Splashes must stay out of a robot joint where a plastic cap closes its round housing. The housing is Ø90 outside with a 3 mm wall, and is cut off by a plane that slopes 0.385 mm per mm across it. With its screws tight, the cap's edge, about 3 mm wide, stands 0.93 mm off that plane. The screws lie inside the wall and are tightened to only 0.4 Nm, so the seal must close under light force. The cap comes off for repairs; 6,000 seals a year.

Light screws and a plastic cap call for a soft seal, so this is closed-cell foam: it gives easily and doesn't soak up water. The sheet is 1.5 mm thick and is squeezed to the 0.93 mm gap, by 38 % of its height.

The sloping cut turns the round wall into an oval. Its long axis grows by √(1 + 0.385²) = 1.072, so the outline is 96.4 × 90 mm. The band is 3.1 mm wide across the short axis, which covers the 3 mm wall. Since the screws pass inside it, it needs no holes or ears.

It lies flat in the sloping plane, so a steel-rule die cuts it from sheet in one stroke, with no forming.

The part in OpenSCAD (millimetres):

```openscad
// Large gasket.

$fn = 240;

GASKET_T = 1.5;
GASKET_W = 3.1;

r = 45;  // barrel
seam = [28.3, 0.385];  // plane under the cap: z on the axis, slope

stretch = norm([1, seam[1]]);

linear_extrude(GASKET_T)
    scale([stretch, 1])
        difference() {
            circle(r);
            circle(r - GASKET_W);
        }
```
